The charging socket of a pool robot opens downward, on the underside. Sand and pool water must be kept off its contacts, by a cover that an owner pulls out with wet fingers and cannot lose.

Datum: the mouth of the collar round the socket, on its axis.
- Collar: 13 mm bore, 4 mm deep, 17 mm outside.
- Socket's rim: 10 mm across, standing 2 mm up from the collar's floor.
- Anchor: 21 mm to one side, level with the mouth, a spigot 5.8 mm across and 1.66 mm high. A screw with a 9 mm flange closes down on it.
- Chlorinated water to 1.5 m, sun, and a few hundred openings.
- 50,000 a year.

The cover has to seal, stretch and hang on, so one piece of silicone does it; it keeps its spring in sun and chlorine. It is pressed in a mould from a weighed charge.

A sleeve, 3.8 mm long, goes into the collar. Its outside is 13.5 mm in the 13 mm bore, and its inside 9.8 mm on the socket's 10 mm rim, so it is squeezed from both sides and seals twice. Its end is tapered to find the gap.

A 17 mm disc covers the collar. From it a tab reaches 6.5 mm out on one side, for the fingers. On the other a strap, 7 mm wide and 2 mm thick, runs to an eye on the spigot. The screw's flange stops on the spigot and squeezes the strap from 2 to 1.66 mm, a sixth, however hard the screw is driven. The eye is therefore held but not cut.

The model, in CadQuery:

```python
"""Port plug."""

import cadquery as cq

FLANGE_D = 9
SPIGOT_D = 5.8
STRAP_T = 2
JACK_AT = (0, 43.5)
TETHER_AT = (21, 43.5)
PORT_D = 13


def oblong(x0, x1, y0, y1):
    """A flat piece of the strap, its top at z = 0."""
    return cq.Workplane("XY", origin=((x0 + x1) / 2, (y0 + y1) / 2, 0)).rect(x1 - x0, y1 - y0).extrude(-STRAP_T)


def turned(points):
    """A section (r, z) revolved about z."""
    return cq.Workplane("XZ").polyline(points).close().revolve(360, (0, 0, 0), (0, 1, 0))


def make_port_plug():
    """Its sleeve is squeezed between the charging socket's rim and the collar; it hangs on a strap"""
    reach = TETHER_AT[0] - JACK_AT[0]
    tether = cq.Workplane("XY", origin=(reach, 0, 0))
    return (
        cq.Workplane("XY")
        .circle(PORT_D / 2 + 2)
        .extrude(-STRAP_T)
        .union(oblong(0, reach, -3.5, 3.5))
        .union(oblong(-PORT_D - 2, 0, -3.5, 3.5).edges("|Z").fillet(3))
        .union(tether.circle(FLANGE_D / 2 + 0.7).extrude(-STRAP_T))
        .cut(tether.circle(SPIGOT_D / 2 + 0.1).extrude(-STRAP_T))
        .union(turned([(4.9, 0), (PORT_D / 2 + 0.25, 0), (PORT_D / 2 + 0.25, 3.1), (PORT_D / 2 - 0.3, 3.8), (5.2, 3.8), (4.9, 3.3)]))
    )


result = make_port_plug()
```
